- Central shell of a portable distribution board; 2,000 a year, one each.
- Datum: ground centre; x right, y rearward, z up.
- Hollow HDPE rims, 630×870 outside, join its socket wall (y −84) and rear ledge (y 119) from z 6.
- Wall bores (x; z): 44 (±42.25, ±126.75, ±211.25; 713), 52 (62, 209; 554), 56 (−85, −202; 554, 362, 170), 68 (62, 209; 362), inlet 80 (193; 168), five lamps 16.5 (116 to 244; 274).
- Flange screws: M4 on 60×60, M5 on 77×85 (68 bores), M6 on 104×104 (inlet).
- Rear panel 532×766, centre z 441: 24 M6 screws round 498×732.
- Steel breaker frame: 8 mm sleeves at x ±187.5, z 118, 764.
- Grip bars, 32×96, at x ±280, z 841; 500 N on one.
- Stacked boards sit 6 mm apart and mustn't shift front to back.
- Two 2 mm steel plates line the socket wall inside (x ±1 to ±278, z 100 to 756); the flange screws' nuts bear on them, and they carry the plugs' pull out to the front rim.
- Plugs pull 400 N. IP67; −20 to 75 °C.

The shell has to stay watertight while rims, grips, sockets and a panel all hang on it. HDPE is rotationally moulded into one hollow skin, 6 mm thick, and the openings are routed afterwards. The mould parts at x = 0. Side pockets taper by 30° and the underside channel runs along the pull, so there both halves leave sideways. Parallel side walls in the corner pockets would hold them, as the HDPE shrinks onto the mould between these walls by 2 to 3%, some 2 to 3 mm. So each of them has 2° of draft: they are 99.6 mm apart at x ±315 and 92.6 mm at x ±215. At the grip bar's inner side, x ±264, they are 96 mm apart, so that the straight bar goes in; toward its outer side a gap opens to 1.1 mm at each end, which the 5 mm weld fillets bridge. Rims and grips are welded on, so none of their fixings pierces the skin.

The 444 × 672 mm rear opening leaves the panel a ledge 44 mm wide at each side. Hexagonal holes keep the rivet nuts from turning. Slots of 14 × 8.2 mm for the breaker frame point at the middle and give its sleeves 3 mm either way. The plastic grows about 0.8% × 373 mm = 3.0 mm by 75 °C, and the steel follows slightly.

Corner pockets leave 49 mm inside each grip bar for a hand. The 24 mm top rib enters the next board's channel by 18 mm, with about 1.5 mm a side.

The part in CadQuery (millimetres):

```python
"""Body."""

import cadquery as cq
from math import atan, atan2, cos, degrees, hypot, radians, tan

WIDTH, DEPTH, HEIGHT, SHELL_H = 630, 430, 900, 870
FOOT_H = 6
MID, TOP = FOOT_H + SHELL_H / 2, FOOT_H + SHELL_H
STACK_RIB, STACK_RIB_R, CHANNEL_DEEP = (380, 108), 30, 20  # the rib stands in the channel under a stacked board
WALL = 6
CORNER_R = 40
EDGE_R = 12
RIM_R = 10
FLOOR_R = 8
SEAM_R = 2  # the rounded edges at which rims meet the body are the grooves of their welds
FILL_R = 1.5  # the melt fills the corners inside these edges
FRONT_Y = -84
REAR_Y = 119
GROOVE_Y, GROOVE_W, GROOVE_FLOOR, GROOVE_DEEP, GROOVE_END, GROOVE_R = 130, 68, 48, 9, 104, 10
POCKET_W, POCKET_H, POCKET_DEEP, POCKET_R, POCKET_TAPER, POCKET_LOW, POCKET_PITCH = 104, 126, 10, 18, 30, 156, 170
POCKET_EDGE, POCKET_ROOT = 7.5, 5
HAND_W = 96  # between the side walls at HAND_X, the grip bar's inner side
HAND_X = 264
HAND_DRAFT = 2  # the HDPE shrinks onto the mould between these walls
HAND_DEEP = 100
HAND_R = 60
HAND_BLEND = 12
HATCH, HATCH_R = (444, 672), 6  # opening behind the panel
EAR_W, EAR_L, EAR_Z = 70, 28, 323  # ears in its corners carry the chassis
EAR_SLOT = (14, 8.2)
RIVET_NUT_AF = 9
RIVET_NUT_R = 1.3
RIVET_NUT_HEAD = (13, 1.5)
SCREW_X, SCREW_Z, SCREW_PITCH, CORNER_SCREW = 249, 366, 104, (246, 361)

# Each size of outlet or inlet: cutout, spacing of its fixing holes, screw
CEE16 = (44, (60, 60), 4)
CEE32 = (52, (60, 60), 4)
CEE32_5 = (56, (60, 60), 4)
CEE63 = (68, (77, 85), 5)
INLET = (80, (104, 104), 6)
TOP_ROW, TOP_PITCH = 713, 84.5
ROWS = (554, 362, 170)
LEFT_X, RIGHT_X = (-85, -202), (62, 209)
OUTLETS = [
    *[(CEE16, (k - 2.5) * TOP_PITCH, TOP_ROW) for k in range(6)],
    *[(CEE32, x, ROWS[0]) for x in RIGHT_X],
    *[(CEE32_5, x, ROWS[0]) for x in LEFT_X],
    *[(CEE63, x, ROWS[1]) for x in RIGHT_X],
    *[(CEE32_5, x, z) for z in ROWS[1:] for x in LEFT_X],
]
INLET_X = 193
INLET_Z = 168
CONNECTORS = [*OUTLETS, (INLET, INLET_X, INLET_Z)]
LAMP_X = 180
LAMP_Z = 274
LAMP_PITCH = 32
LAMP_HOLE = 16.5
LAMPS = [LAMP_X + (k - 2) * LAMP_PITCH for k in range(5)]
CLEAR = {4: 4.5, 5: 5.5, 6: 6.6}
UPRIGHT_X = 187.5

PANEL_SCREWS = [
    *[(i * CORNER_SCREW[0], j * CORNER_SCREW[1]) for i in (-1, 1) for j in (-1, 1)],
    *[((k - 1.5) * SCREW_PITCH, j * SCREW_Z) for k in range(4) for j in (-1, 1)],
    *[(i * SCREW_X, (k - 2.5) * SCREW_PITCH) for i in (-1, 1) for k in range(6)],
]
EARS = [(i * UPRIGHT_X, j * EAR_Z) for i in (-1, 1) for j in (-1, 1)]


def sharp_edges(part, convex):
    """The outside or the inside edges at which two faces meet at an angle."""
    solid, sides, found = part.solids().val(), {}, []
    for face in solid.Faces():
        for edge in face.Edges():
            sides.setdefault(edge, []).append(face.normalAt(edge.positionAt(0.5)))
    for edge, normals in sides.items():
        first, second = normals[0], normals[-1]
        if degrees(first.getAngle(second)) > 15:
            # Square to the bisector of the faces there is material only at an inside edge
            beside = edge.positionAt(0.5) + (first - second).normalized() * 0.05
            if solid.isInside(beside) != convex:
                found.append(edge)
    return found


def set_back(inset, slope):
    """How far the edge of a sloping wall moves across when all faces move in by inset."""
    return inset * (hypot(1, slope) - slope)


def blend(part, inset, inside=FLOOR_R, outside=RIM_R):
    """Rounds all sharp edges of the part."""
    part = part.newObject(sharp_edges(part, convex=False)).fillet(inside + inset)
    return part.newObject(sharp_edges(part, convex=True)).fillet(outside - inset)


def rounded_rect(width, height, radius):
    return cq.Sketch().rect(width, height).vertices().fillet(radius)


def inward(x, z):
    """The upright plane that far out on the right; it looks toward the middle."""
    return cq.Plane(origin=(x, 0, z), xDir=(0, -1, 0), normal=(-1, 0, 0))


def both_sides(part):
    """The part on the right, and the same on the left."""
    return part.union(part.rotate((0, 0, 0), (0, 0, 1), 180))


def groove_form(inset):
    """One groove: up a side, over the top and down the other side, with rounded ends."""
    x, top, deep, start = WIDTH / 2, TOP, GROOVE_DEEP + inset, GROOVE_END + GROOVE_FLOOR / 2
    flare = (GROOVE_W - GROOVE_FLOOR) / 2 / GROOVE_DEEP
    floor = GROOVE_FLOOR / 2 + set_back(inset, flare)
    lip = floor + (deep + 1) * flare
    above = cq.Workplane("XY", origin=(0, 0, start)).box(2 * WIDTH, DEPTH, HEIGHT, centered=(True, True, False))
    end = (
        cq.Workplane(inward(x + 1, start))
        .placeSketch(rounded_rect(2 * lip, 2 * lip, GROOVE_R + lip - GROOVE_FLOOR / 2))
        .extrude(deep + 1, taper=degrees(atan(flare)))
        .cut(above)
    )
    path = (
        cq.Workplane("XZ")
        .moveTo(x, start)
        .lineTo(x, top - CORNER_R)
        .tangentArcPoint((x - CORNER_R, top), relative=False)
        .lineTo(-x + CORNER_R, top)
        .tangentArcPoint((-x, top - CORNER_R), relative=False)
        .lineTo(-x, start)
    )
    run = (
        cq.Workplane("XY", origin=(0, 0, start))
        .polyline([(x + 1, -lip), (x + 1, lip), (x - deep, floor), (x - deep, -floor)])
        .close()
        .sweep(path, transition="transformed")
    )
    return both_sides(end).union(run)


def shell_form(inset):
    """The grooved outside that body and rims share."""
    groove = groove_form(inset)
    form = (
        cq.Workplane("XZ", origin=(0, DEPTH / 2 - inset, MID))
        .placeSketch(rounded_rect(WIDTH - 2 * inset, SHELL_H - 2 * inset, CORNER_R - inset))
        .extrude(DEPTH - 2 * inset)
        .faces("|Y")
        .edges()
        .fillet(EDGE_R - inset)
        .cut(groove.translate((0, -GROOVE_Y, 0)))
        .cut(groove.translate((0, GROOVE_Y, 0)))
    )
    return blend(form, inset)


def hand_pocket_form(inset):
    """The pocket in the right top corner; its side walls open outward, along the mould's pull."""
    reach, slope = HAND_DEEP + inset, tan(radians(HAND_DRAFT))
    near, far = WIDTH / 2 - reach, WIDTH / 2 + reach
    narrow, wide = [HAND_W / 2 + inset + (x - HAND_X) * slope for x in (near, far)]
    return (
        cq.Workplane("XY", origin=(0, 0, TOP - reach))
        .polyline([(near, -narrow), (far, -wide), (far, wide), (near, narrow)])
        .close()
        .extrude(2 * reach)
        .edges("|Y")
        .fillet(HAND_R + inset)
        .faces("<Y or >Y")
        .edges()
        .fillet(HAND_BLEND + inset)
    )


def body_form(inset=0):
    """The solid that the body's mould encloses; with inset = WALL, the room inside the skin."""
    slope = tan(radians(POCKET_TAPER))
    wider = 2 * set_back(inset, slope)
    form = shell_form(inset)
    for k in range(4):
        pocket = (
            cq.Workplane(inward(WIDTH / 2 - inset, POCKET_LOW + k * POCKET_PITCH))
            .placeSketch(rounded_rect(POCKET_W + wider, POCKET_H + wider, POCKET_R + wider / 2))
            .extrude(POCKET_DEEP, taper=POCKET_TAPER)
        )
        form = form.cut(both_sides(pocket))
    form = form.cut(both_sides(hand_pocket_form(inset)))
    # A channel stiffens the underside, and takes the rib on top of the board below
    low = (POCKET_W + wider) / 2
    high = low - CHANNEL_DEEP * slope
    channel = (
        cq.Workplane("YZ", origin=(-WIDTH / 2, 0, FOOT_H + inset))
        .polyline([(-low, 0), (low, 0), (high, CHANNEL_DEEP), (-high, CHANNEL_DEEP)])
        .close()
        .extrude(WIDTH)
    )
    rib = (
        cq.Workplane("XY", origin=(0, 0, TOP - inset))
        .placeSketch(rounded_rect(STACK_RIB[0] - wider, STACK_RIB[1] - wider, STACK_RIB_R - wider / 2))
        .extrude(HEIGHT - TOP, taper=POCKET_TAPER)
    )
    form = blend(form.cut(channel).union(rib), inset, POCKET_ROOT, POCKET_EDGE)
    between = cq.Workplane("XY", origin=(0, (FRONT_Y + REAR_Y) / 2, MID)).box(
        2 * WIDTH, REAR_Y - FRONT_Y - 2 * inset, 2 * HEIGHT
    )
    form = form.intersect(between)
    return form.newObject(sharp_edges(form, convex=True)).fillet(FILL_R if inset else SEAM_R)


ledge = cq.Plane(origin=(0, REAR_Y, MID), xDir=(-1, 0, 0), normal=(0, 1, 0))

# The opening behind the panel, with an ear for the chassis in each corner
hatch_outline = (
    cq.Sketch()
    .rect(*HATCH)
    .rarray(*HATCH, 2, 2)
    .rect(2 * EAR_W, 2 * EAR_L, mode="s")
    .reset()
    .vertices()
    .fillet(HATCH_R)
)
hatch = cq.Workplane(ledge).placeSketch(hatch_outline).extrude(-WALL)

ear_slots = cq.Workplane(ledge)
for x, y in EARS:
    ear_slots = ear_slots.moveTo(x, y).slot2D(*EAR_SLOT, degrees(atan2(y, x)))
ear_slots = ear_slots.extrude(-WALL)

# Rivet nuts have a hexagonal shank and a round head
nut_shanks = (
    cq.Workplane(ledge)
    .pushPoints(PANEL_SCREWS)
    .polygon(6, RIVET_NUT_AF / cos(radians(30)))
    .extrude(-WALL)
    .edges("|Y")
    .fillet(RIVET_NUT_R)
)
nut_heads = cq.Workplane(ledge).pushPoints(PANEL_SCREWS).circle(RIVET_NUT_HEAD[0] / 2).extrude(-RIVET_NUT_HEAD[1])

front_holes = cq.Workplane("XZ", origin=(0, FRONT_Y, 0))
for (cutout, holes, screw), x, z in CONNECTORS:
    fixings = [(x + i * holes[0] / 2, z + j * holes[1] / 2) for i in (-1, 1) for j in (-1, 1)]
    front_holes = front_holes.moveTo(x, z).circle(cutout / 2).pushPoints(fixings).circle(CLEAR[screw] / 2)
front_holes = front_holes.pushPoints([(x, LAMP_Z) for x in LAMPS]).circle(LAMP_HOLE / 2).extrude(-WALL)

skin, room = body_form(), body_form(WALL)
body = skin.cut(room).cut(hatch).cut(ear_slots).cut(nut_shanks).cut(nut_heads).cut(front_holes)

result = body
```
